A chest's lid is held down by a hook that swings in a plane parallel to the front wall. Positions are from the pivot's axis and from the face of the plate that carries it.

- Pivot: 4.5 mm neck, with a 7.5 mm head whose underside is 2.9 mm out.
- Stud on the body: 10 mm straight below, 4.5 mm neck, 7.5 mm head with its underside 3.4 mm out.
- Spring round the pivot, between plate and hook: 7.6 mm outside, 2.8 mm free, 29 N/mm, to be fitted at 1.9 mm.
- Two rivet heads, 7 mm wide, stand 0.4 mm above the plate, 9 mm each side of the pivot.
- Shut, it holds an upward pull of 20 N on the lid without turning out.
- One finger moves it with less than 4 N, and it stays where it is left.
- Antique copper look; 3,000 a year.

A pull must not turn the hook, so where its horn bears on the stud the inner edge is an arc of 12.45 mm radius about the pivot. The force then passes through the pivot. Towards the tip the edge opens out as a lead-in. The throat's end meets the stud and stops the swing; after 75 degrees the tip is clear.

It is a zinc die casting, 2 mm thick and plated. Beside the throat it is about 3.9 mm wide, where 20 N gives about 20 MPa.

Its back runs 0.9 mm above the plate and clears the rivet heads. A boss of 5 mm radius reaches to 0.2 mm from the plate, which keeps the hook from tilting, and holds an 8.2 mm cup for the spring.

The 7 mm knob is 24.4 mm from the pivot. With 26 N of spring force rubbing at radii of about 3.0 and 3.4 mm, it needs 1.4 N at a friction of 0.2 and 3.1 N at 0.45.

The part in FreeCAD (millimetres):

```python
"""Swing hook. About its pivot, as it hangs when latched: a horn under the stud, and an outer arm with the knob. Its back is z = 0, 0.9 mm out from the plate's face."""

import math

import FreeCAD as App
import Part
from FreeCAD import Vector

HOLE_PLAY = 0.2
DRAFT = 3
NECK_D = 4.5
WASHER_H = 1.9
HOOK_T = 2
HOOK_GAP = 0.9
HOOK_EDGE_R = 0.4
HOOK_BOSS_R = 5
BOSS_CORNER_R = 0.05  # eases the corners between boss and arm, so that the edge's fillet runs on round them
THROAT_PLAY = 0.2
CUP_D, CUP_PLAY = 8.2, 0.2  # the spring's cup in the hook's back, whose rim keeps the hook from tilting
HORN_TIP, HORN_TIP_R, CROTCH, CROTCH_R = (-12.5, -4), 0.5, (0.5, -15.5), 0.8
KNOB_AT, KNOB_D, KNOB_H, KNOB_R = (-9.5, -22.5), 7, 3.2, 1
STUD_DROP = 10

PIVOT = Vector(0, 0, 0)
UP = Vector(0, 0, 1)


def drafted(radius, height, base, direction=UP):
    top_radius = radius - height * math.tan(math.radians(DRAFT))
    return Part.makeCone(radius, top_radius, height, base, direction)


def spring_cup():
    return drafted(CUP_D / 2, WASHER_H, Vector(0, 0, -HOOK_GAP))


def arc(start, middle, end):
    return Part.Arc(Vector(*start), Vector(*middle), Vector(*end)).toShape()


def tangent_arc(start, tangent, end):
    chord = end - start
    length = chord.Length
    along = chord * (1 / length)
    middle = start + (tangent + along) * (length / (2 * (1 + tangent.dot(along))))
    return arc(start, middle, end)


def ends(edge):
    """The start, middle and end of an arc."""
    first, last = edge.FirstParameter, edge.LastParameter
    return [edge.valueAt(u) for u in (first, (first + last) / 2, last)]


def crossings(centre_1, radius_1, centre_2, radius_2):
    """The points where two circles cross."""
    along = centre_2 - centre_1
    distance = along.Length
    along = along * (1 / distance)
    reach = (radius_1**2 - radius_2**2 + distance**2) / (2 * distance)
    if abs(reach) > abs(radius_1):
        return []
    side = Vector(-along.y, along.x, 0) * math.sqrt(radius_1**2 - reach**2)
    foot = centre_1 + along * reach
    return [foot + side, foot - side]


def boss_corner(edge, near):
    """Where an arc runs into the boss."""
    points = crossings(PIVOT, HOOK_BOSS_R, edge.Curve.Center, edge.Curve.Radius)
    return min(points, key=lambda p: p.distanceToPoint(Vector(*near)))


def round_corner(first, second, radius):
    """Two arcs that follow each other, cut back, with the rounding between them."""
    start, first_middle, corner = ends(first)
    _, second_middle, end = ends(second)
    c1, r1 = first.Curve.Center, first.Curve.Radius
    c2, r2 = second.Curve.Center, second.Curve.Radius

    def touches(point):
        vertex = Part.Vertex(point)
        return all(abs(e.distToShape(vertex)[0] - radius) < 1e-5 for e in (first, second))

    centres = [
        point
        for d1 in (-radius, radius)
        for d2 in (-radius, radius)
        for point in crossings(c1, r1 + d1, c2, r2 + d2)
        if touches(point)
    ]
    centre = min(centres, key=lambda p: p.distanceToPoint(corner))
    leave = c1 + (centre - c1).normalize() * r1
    join = c2 + (centre - c2).normalize() * r2
    middle = centre + (corner - centre).normalize() * radius
    return arc(start, first_middle, leave), arc(leave, middle, join), arc(join, second_middle, end)


throat_r = NECK_D / 2 + THROAT_PLAY
throat = Part.makeCircle(throat_r, Vector(0, -STUD_DROP, 0), UP, -90, 90)
seat = Part.makeCircle(STUD_DROP + throat_r, PIVOT, UP, 240, 270)
seat_start = seat.valueAt(seat.FirstParameter)
seat_tangent = seat.tangentAt(seat.FirstParameter)
throat_end = throat.valueAt(throat.LastParameter)

lead_in = tangent_arc(seat_start, seat_tangent * -1, Vector(*HORN_TIP))
horn = arc(HORN_TIP, (-8.5, -12.5), CROTCH)
inner = arc(CROTCH, (-3.5, -19), (-9, -21))
arm_end = Part.LineSegment(Vector(-9, -21), Vector(-9, -24.5)).toShape()
outer = arc((-9, -24.5), (6, -12), (3.5, 2))
neck = arc((-4, -1), (-3, -5.5), throat_end)

outer_corner = boss_corner(outer, (3.5, 2))
neck_corner = boss_corner(neck, (-4, -1))
outer = arc((-9, -24.5), (6, -12), outer_corner)
boss = arc(outer_corner, (0, HOOK_BOSS_R), neck_corner)
neck = arc(neck_corner, (-3, -5.5), throat_end)

lead_in, tip, horn = round_corner(lead_in, horn, HORN_TIP_R)
horn, crotch, inner = round_corner(horn, inner, CROTCH_R)
outer, outer_round, boss = round_corner(outer, boss, BOSS_CORNER_R)
boss, neck_round, neck = round_corner(boss, neck, BOSS_CORNER_R)
outline = Part.Wire(
    [
        throat,
        seat,
        lead_in,
        tip,
        horn,
        crotch,
        inner,
        arm_end,
        outer,
        outer_round,
        boss,
        neck_round,
        neck,
    ]
)

hook = Part.Face(outline).extrude(Vector(0, 0, HOOK_T))
hook = hook.cut(Part.makeCylinder((NECK_D + HOLE_PLAY) / 2, HOOK_T))
front = max(hook.Faces, key=lambda f: f.CenterOfMass.z)
hook = hook.makeFillet(HOOK_EDGE_R, front.OuterWire.Edges)

knob = drafted(KNOB_D / 2, KNOB_H, Vector(*KNOB_AT, 0))
knob_top = max(knob.Faces, key=lambda f: f.CenterOfMass.z)
knob = knob.makeFillet(KNOB_R, knob_top.Edges)
hook = hook.fuse(knob).removeSplitter()

rim = drafted(HOOK_BOSS_R, HOOK_GAP - CUP_PLAY, PIVOT, Vector(0, 0, -1))
result = hook.fuse(rim).cut(spring_cup()).removeSplitter()
Part.show(result)
```
